- Needed: 2,000 a year, one for each six-rotor drone. It covers the electronics against rain and dust (IP65) and comes off for service.
- Heights count from the drone's underside; x and y from its centre, nose toward −y.
- It stands on a foam seal, with its lower edge at z 56. The rim below has this outline, right half, mirrored to the left: (33, −148), (46, −126), (98, −96), (101, −36), (101, 36), (86, 103), (39, 130), (31, 147).
- Arm housings stand 0.4 mm outside that outline, up to z 75.
- Four M3 screws come from below at (±26, ±100); their seats are at z 70.5.
- A flight controller, 60 wide and 90 long, stands in the middle with its top at z 97.
- Loads: the seal's pressure, and handling.

The cover carries little, but must press evenly on a long seal and survive handling outdoors. PC-ABS is tough enough, and injection moulding gives the curved roof and its screw posts in one shot from a two-part mould.

The wall is 2.2 mm. The roof curves both ways, which stiffens it and sheds water, and a raised band along the middle lifts the crown to z 111. Inside, about 7 mm remains above the controller's corners.

Beside the housings the skirt leans in by 2°. That draws from the mould and moves the cover away from the arm housings, only 0.4 mm off at its foot. Four posts, 8 mm across at their feet, reach down to the screw seats and take threaded inserts in 4 mm holes. The screws pull from below, so the roof has no hole to leak. A 2 mm radius rounds the roof's edge.

The model, in FreeCAD:

```python
"""Canopy."""

import math

import FreeCAD as App
import Part
from FreeCAD import Vector

FINE_DRAFT = 0.6
INSERT_D = 4
INSERT_L = 5
BOSS_D = 8
RIM_Z = 54
NOSE_Y, NOSE_HALF, TAIL_Y, TAIL_HALF = 148, 33, 147, 31
SIDE_X, SIDE_HALF = 101, 36
FACET_R, FRONT_FACET, REAR_FACET = 132, (-23, 37), (23, -31)
WELL_X = 26
WELL_Y = 100
WELL_H = 72
WELL_SEAT = 1.5
ARMS = 6
SEAM_GAP, CANOPY_WALL = 2, 2.2
SEAM_Z = RIM_Z + SEAM_GAP
CROWN_Z, BAND_STEP, ROOF_R_ALONG, ROOF_R_ACROSS = 111, 8.5, 345, 220
BAND_HALF, BAND_FLANK, BAND_R, BAND_Y = 49, 45, 270, -8
BROW_Z, BROW_SETBACK, BROW_BOW, BROW_R, SKIRT_LEAN = 80, 7, 3.5, 2, 2
CORNERS = [(1, -1), (1, 1), (-1, 1), (-1, -1)]
X_AXIS = Vector(1, 0, 0)


def slope(degrees):
    return math.tan(math.radians(degrees))


def polygon(points):
    return Part.Face(Part.makePolygon([*points, points[0]]))


def both_sides(half):
    """A closed outline from its half at +X."""
    return [*half, *[(-x, y) for x, y in reversed(half)]]


def peg(d, height, draft, foot):
    """A drafted boss or core pin of diameter d at its foot."""
    return Part.makeCone(d / 2, d / 2 - height * slope(draft), height, foot)


def insert_seat(depth, foot):
    """A tall boss's core hole: straight where the insert sits, drafted beyond."""
    bore = Part.makeCylinder(INSERT_D / 2, INSERT_L + 0.5, foot)
    return bore.fuse(peg(INSERT_D - 0.2, depth, FINE_DRAFT, foot))


def facet_point(across, end, radius=FACET_R):
    """A point on the face that looks along a right front (end -1) or rear (end 1) arm."""
    turn = math.radians(360 / ARMS)
    return (radius * math.cos(turn) + across * math.sin(turn),
            end * (radius * math.sin(turn) - across * math.cos(turn)))


WELLS = [(sx * WELL_X, sy * WELL_Y) for sx, sy in CORNERS]


def swing(face, centre, angle):
    """The face revolved about an axis along X, half the angle to each side."""
    return face.rotated(centre, X_AXIS, -angle / 2).revolve(centre, X_AXIS, angle)


def roof(top, half_width):
    """The doubly curved roof with its crown at top, as a solid that reaches below the seam."""
    radius = ROOF_R_ACROSS - (CROWN_Z - top)
    edge = top - radius + (radius ** 2 - half_width ** 2) ** 0.5
    left, right = Vector(-half_width, 0, edge), Vector(half_width, 0, edge)
    arc = Part.Arc(left, Vector(0, 0, top), right).toShape()
    sides = Part.makePolygon([right, Vector(half_width, 0, 0), Vector(-half_width, 0, 0), left])
    section = Part.Face(Part.Wire([arc, *sides.Edges]))
    return swing(section, Vector(0, 0, CROWN_Z - ROOF_R_ALONG), 70)


def canopy_form(inset=0):
    """The canopy as a solid; with an inset, what lies that far inside its skin."""
    def skirt(z):
        lean, part = (z - SEAM_Z) * slope(SKIRT_LEAN), (z - SEAM_Z) / (BROW_Z - SEAM_Z)
        half = [(NOSE_HALF + 2 * part, -NOSE_Y + BROW_SETBACK * part),
                *[facet_point(t - (t > 0) * lean, -1, FACET_R - lean) for t in FRONT_FACET],
                (SIDE_X - lean, -SIDE_HALF), (SIDE_X - lean, SIDE_HALF),
                *[facet_point(t, 1, FACET_R - lean) for t in REAR_FACET],
                (TAIL_HALF, TAIL_Y - BROW_SETBACK * part)]
        outline = polygon([Vector(x, y, 0) for x, y in both_sides(half)])
        if inset:
            outline = outline.makeOffset2D(-inset, 2)
        right = sorted([(v.X, v.Y) for v in outline.Vertexes if v.X > 0], key=lambda p: p[1])

        def end_arc(x, y):
            bow = math.copysign(0.3 + BROW_BOW * part, y)
            return Part.Arc(Vector(x, y, z), Vector(0, y + bow, z), Vector(-x, y, z)).toShape()

        right_side = Part.makePolygon([Vector(x, y, z) for x, y in right])
        left_side = Part.makePolygon([Vector(-x, y, z) for x, y in reversed(right)])
        nose_x, nose_y = right[0]
        return Part.Wire([*right_side.Edges, end_arc(*right[-1]), *left_side.Edges, end_arc(-nose_x, nose_y)])

    flank = slope(BAND_FLANK)
    half = BAND_HALF - inset / math.cos(math.radians(BAND_FLANK)) - (BAND_STEP / 2) * flank
    # the flanks are cones about a higher axis than the roof's, so the band narrows toward both ends
    level = CROWN_Z - BAND_STEP / 2
    flanks = polygon([Vector(x, BAND_Y, z) for x, z in
                      both_sides([(half + 30 * flank, level - 30), (half - 30 * flank, level + 30)])])
    band = swing(flanks, Vector(0, BAND_Y, level - BAND_R), 90)
    band = band.common(roof(CROWN_Z - inset, SIDE_X))
    form = roof(CROWN_Z - BAND_STEP - inset, SIDE_X + 5).fuse(band).removeSplitter()
    form = form.common(Part.makeLoft([skirt(SEAM_Z), skirt(CROWN_Z + 1)], True, True))
    return form.Solids[0]


def rise(face):
    """The Z part of the normal in the middle of a face."""
    u0, u1, v0, v1 = face.ParameterRange
    return face.normalAt((u0 + u1) / 2, (v0 + v1) / 2).z


foot = WELL_H - WELL_SEAT
post_form = canopy_form(0.75 * CANOPY_WALL)
posts = []
for x, y in WELLS:
    base = Vector(x, y, foot)
    post = peg(BOSS_D, CROWN_Z - foot, -FINE_DRAFT, base).cut(insert_seat(CROWN_Z - foot, base))
    posts.append(post.common(post_form).Solids[0])

part = canopy_form()
# the brow: where the skirt's faces meet the roof and the band
brow = [edge for face in part.Faces if abs(rise(face)) < 0.4 for edge in face.Edges
        if min(v.Z for v in edge.Vertexes) > SEAM_Z + 1]
part = part.makeFillet(BROW_R, brow)
part = part.cut(canopy_form(CANOPY_WALL))
part = part.multiFuse(posts).removeSplitter()

result = part
Part.show(result)
```
